The case of our eight-channel pipette head slides down 6 mm to strip the tips. This is its front half, the face the user sees, so nothing may mark it.

Datum: middle of the case's top edge, on the parting plane; x across, y down, z forward. Positions at rest:
- Neck sleeve: pushes the case down, and turns in its top edge by a groove 18.6 mm across, y 0 to 1.9. A 21 mm flange below it ends at y 4.
- Carrier, fixed inside: x ±42.2, narrowing to ±41 over the lowest 8 mm; y 10 to 58.7, z up to 5.7.
- Ejector bar, carried by the case: 76 x 10.6 mm, out through the foot to y 74. Its rim is 56 mm wide, y 64.5 to 65.9, z up to 6.6.
- Back half: joined by four 1.7 x 8 mm tapping screws, which reach 6 mm past the parting plane, at x ±45.5, y 10 and x ±38.3, y 61.6. Each side has a lip 0.75 mm thick and 1.2 mm high, 0.85 mm in from the outside, y 15 to 52.

The tips resist with 22 N, shared by both halves. Width: 110 mm at most. Autoclaved at 121 °C, wiped with 70% ethanol; 10,000 a year.

PP stands both steam and alcohol, and 10,000 a year pays for a mould. The wall is 1.6 mm.

To leave the face unmarked, screws come from behind into four blind bosses, 3.6 mm across with 1.3 mm pilot holes. The upper two pass beside the carrier with 1.5 mm to spare and stand clear of the side walls, which makes the case just under 105 mm wide there, within the 110 mm allowed. The lower two sit below the carrier, so the sides can draw in to about 88 mm.

Two runners, 38 mm long, stand 0.15 mm off the carrier. They steady the slide, and stay wholly on the carrier through all 6 mm.

The bar's rim lies between a 56 mm rib above and four short ribs below, with 0.1 mm each way. The long rib takes this half's share of the stripping force, 22 / 2 = 11 N, or 0.2 N per mm. Even if the rim presses on its very edge, 4.2 mm from the wall, its 0.8 mm root sees 0.2 x 4.2 / (0.8² / 6) = 8 MPa, and PP yields at about 30.

A rebate along each side takes the back's lip with 0.1 mm of play, and keeps the seam aligned. The face is arched, with a shallow shield 0.6 mm high that fades towards the foot.

Thick roots would show on the face as sink marks; in PP about half the 1.6 mm wall, 0.8 mm, is safe. The ribs, the runners and the bosses' webs are therefore 0.8 mm thick at most where they meet the wall; at 1.1 to 1.2 mm they would mark it. The bosses' own walls need about 1.3 mm to hold the screws. So a ring 0.5 mm deep is sunk into the inside of the wall round each boss. That leaves 1.1 mm of wall there, and the thickest spot at the boss's root is 1.5 mm, less than the plain wall.

The bosses stand more than 1.5 mm clear of the side walls. In a case 5 mm narrower they would run into them, which at the upper two would leave about 3 mm of solid plastic beside the pilot hole. The back half has to match: its designer is asked to move its sides, with their lips, out by the same 2.5 mm each.

CAD program (build123d, mm):

```python
"""Case front. Here y points up, and the brief's datum lies at y = -11."""

from functools import cache
from math import radians, tan
from build123d import *

DRAFT, PLAY, LIP = 0.6, 0.1, 1.2
PILOT_D = 1.45
SOFT_PILOT_D = 1.3
CLEAR_D = 2
COUNTERBORE_D = 3.5
BOSS_D = 3.6
RING_WIDTH, RING_DEPTH = 1, 0.5  # sunk into the wall's inside round each boss
SEAT_BOSS_D = 5.7
SHAFT_X = 38.3
CARRIER_FOOT = -69.7
CARRIER_DEPTH = 5.7
CASE_TOP, CASE_FOOT, CASE_WALL = -11, -80, 1.6
CASE_SIDE = [(52.3, -14.5), (50.1, -46), (44.1, -78.5)]  # clear of the bosses
CASE_LEAN = [(0, 0), (7, 1), (14, 3)]  # height, and how far the side leans in there
CASE_DEPTH, CROWN_R, CROWN_TILT = 12.8, 400, 2.5
SHIELD, SHIELD_BLEND = [(-9, 30, 0.6), (-27, 30, 0.6), (-43, 27.5, 0.6), (-56, 22.5, 0.45), (-68, 15, 0.15), (-82, 10, 0)], 8  # y, half width, height
CASE_SCREWS = [(side * x, y) for x, y in ((45.5, -21), (SHAFT_X, CARRIER_FOOT - SEAT_BOSS_D / 2)) for side in (-1, 1)]
SLEEVE_NECK_D = 18.6
BAR_HALF = 38
BAR_DEPTH = 5.3
BAR_ARCH = 1
BAR_RIM = (-76.9, -75.5)


def across(y):
    """The plane square to the pipette's axis at y, facing up."""
    return Plane((0, y, 0), x_dir=(1, 0, 0), z_dir=(0, 1, 0))


def span(u0, u1, v0, v1, radius=0):
    """A rectangle in the open sketch, given by its edges."""
    with Locations(((u0 + u1) / 2, (v0 + v1) / 2)):
        RectangleRounded(u1 - u0, v1 - v0, radius) if radius else Rectangle(u1 - u0, v1 - v0)


def turned(*profile):
    """The solid of a profile of (radius, y) about the pipette's axis."""
    with BuildPart() as part:
        with BuildSketch():
            Polygon(*profile, align=None)
        revolve(axis=Axis.Y)
    return part.part


def round_bar(d, y0, y1):
    return turned((0, y0), (d / 2, y0), (d / 2, y1), (0, y1))


def screw_holes(plane, places, depth, seat=None, pilot=PILOT_D):
    """Pilot holes from a parting plane, or with a seat, clearance holes and counterbores."""
    with BuildPart() as part:
        with BuildSketch(plane.offset(-1)), Locations(*places):
            Circle((CLEAR_D if seat else pilot) / 2)
        extrude(amount=(seat or depth) + 1, taper=DRAFT)
        if seat:
            with BuildSketch(plane.offset(seat)), Locations(*places):
                Circle(COUNTERBORE_D / 2)
            extrude(amount=15, taper=-DRAFT)
    return part.part


def case_outline(inset, z=0, lean=0):
    end = inset + z * tan(radians(1))
    (x0, y0), (x1, y1), (x2, y2) = CASE_SIDE
    top, waist, foot = (x0 - inset - lean, y0 - end), (x1 - inset - lean, y1), (x2 - inset - lean + 0.25 * end, y2 + end)
    with BuildSketch(Plane.XY.offset(z)) as sketch:
        with BuildLine():
            ThreePointArc((-top[0], top[1]), (0, CASE_TOP - end), top)
            side = ThreePointArc(top, waist, foot)
            ThreePointArc(foot, (0, CASE_FOOT + end), (-foot[0], foot[1]))
            mirror(side, Plane.YZ)
        make_face()
        fillet(sketch.vertices(), 2.6 - inset)
    return sketch.sketch


def crown(inset):
    """All that lies under the case's face, which is arched across and swells into a shield."""
    rows = []
    for y, half, height in SHIELD:
        top = CASE_DEPTH - inset + (y - CASE_TOP) * tan(radians(CROWN_TILT))
        side = [(0, 1), *((k / 4 * (half - SHIELD_BLEND / 2), 1) for k in range(1, 5)), (half, 0.5),
                *((half + SHIELD_BLEND / 2 + k / 4 * (51 - half), 0) for k in range(5))]
        points = [(x, y, top - x * x / (2 * CROWN_R) + share * height) for x, share in side]
        rows.append(Wire(Edge.make_spline([(-x, y, z) for x, y, z in points[:0:-1]] + points, parameters=list(range(2 * len(side) - 1)))))
    return Solid.extrude(Shell.make_loft(rows).face(), (0, 0, -20))


@cache
def case_body(inset=0):
    """Half of the crowned case, solid; with inset, the room in it."""
    with BuildPart() as part:
        loft([case_outline(inset, z, lean) for z, lean in CASE_LEAN])
        add(crown(inset), mode=Mode.INTERSECT)
        fillet(part.faces().sort_by(Axis.Z)[-1].edges(), 2.1 - inset)
    return part.part


def bar_section(inset=0):
    """The ejector bar seen from the tips; its ends are arched like the case's sides."""
    half, depth = BAR_HALF - inset, BAR_DEPTH - inset
    with BuildSketch() as sketch:
        with BuildLine():
            end = ThreePointArc((half - BAR_ARCH, -depth), (half, 0), (half - BAR_ARCH, depth))
            mirror(end, Plane.YZ)
            for y in (-depth, depth):
                Line((BAR_ARCH - half, y), (half - BAR_ARCH, y))
        make_face()
        fillet(sketch.vertices(), 1.2 - inset / 2)
    return sketch.sketch


def case_openings():
    """For the neck sleeve and the ejector bar."""
    with BuildPart() as part:
        add(round_bar(SLEEVE_NECK_D + 2 * PLAY, CASE_TOP - 4, CASE_TOP + 2))
        with BuildSketch(across(CASE_FOOT - 1)):
            add(bar_section(-PLAY))
        extrude(amount=BAR_RIM[0] + 1.5 - CASE_FOOT)
    return part.part


seat = None

with BuildPart() as inside:  # ribs, runners and webs are at most 0.8 thick at the wall, so that the face shows no sink marks
    with BuildSketch(), Locations(*CASE_SCREWS):
        Circle((SEAT_BOSS_D if seat else BOSS_D) / 2)
    with BuildSketch():  # webs tie the bosses to the side walls
        for x, y in CASE_SCREWS:
            span(min(x, 1.2 * x), max(x, 1.2 * x), y - 0.3, y + 0.3)
    extrude(amount=CASE_DEPTH, taper=-DRAFT)
    with BuildSketch(Plane.XY.offset(CARRIER_DEPTH + 0.15)):  # runners on the carrier
        with Locations((-24, -42), (24, -42)):
            Rectangle(0.7, 38)
    with BuildSketch(Plane.XY.offset(BAR_DEPTH - 1)):  # the bar's rim lies between a long rib and four short ones
        span(-28, 28, BAR_RIM[1] + PLAY, BAR_RIM[1] + 0.8)
    with BuildSketch(Plane.XY.offset(BAR_DEPTH)):
        for x in (-27, -9, 9, 27):
            span(x - 0.35, x + 0.35, CASE_FOOT, BAR_RIM[0] - PLAY)
    extrude(amount=8, taper=-DRAFT)
    add(screw_holes(Plane.XY, CASE_SCREWS, CASE_DEPTH, pilot=SOFT_PILOT_D), mode=Mode.SUBTRACT)
    add(case_body(CASE_WALL / 2), mode=Mode.INTERSECT)
with BuildPart() as rings:  # thin the wall round the bosses, whose roots would else sink the face
    with BuildSketch(), Locations(*CASE_SCREWS):
        Circle(BOSS_D / 2 + RING_WIDTH)
    extrude(amount=CASE_DEPTH, taper=DRAFT)
    with Locations((0, 0, RING_DEPTH)):
        add(case_body(CASE_WALL), mode=Mode.INTERSECT)
with BuildPart() as part:
    add(case_body())
    add(case_body(CASE_WALL), mode=Mode.SUBTRACT)
    add(rings.part, mode=Mode.SUBTRACT)
    add(inside.part)
    with BuildSketch() as lip:  # the back's lip enters a rebate in the front
        add(case_outline(0.85 if seat else 0.75))
        add(case_outline(CASE_WALL if seat else 2), mode=Mode.SUBTRACT)
        with Locations((0, -44.5)):
            Rectangle(110, 37 if seat else 38, mode=Mode.INTERSECT)
    extrude(amount=-LIP) if seat else extrude(amount=LIP + PLAY, mode=Mode.SUBTRACT)
    add(case_openings(), mode=Mode.SUBTRACT)
    if seat:
        add(screw_holes(Plane.XY, CASE_SCREWS, CASE_DEPTH, seat), mode=Mode.SUBTRACT)

result = part.part
```
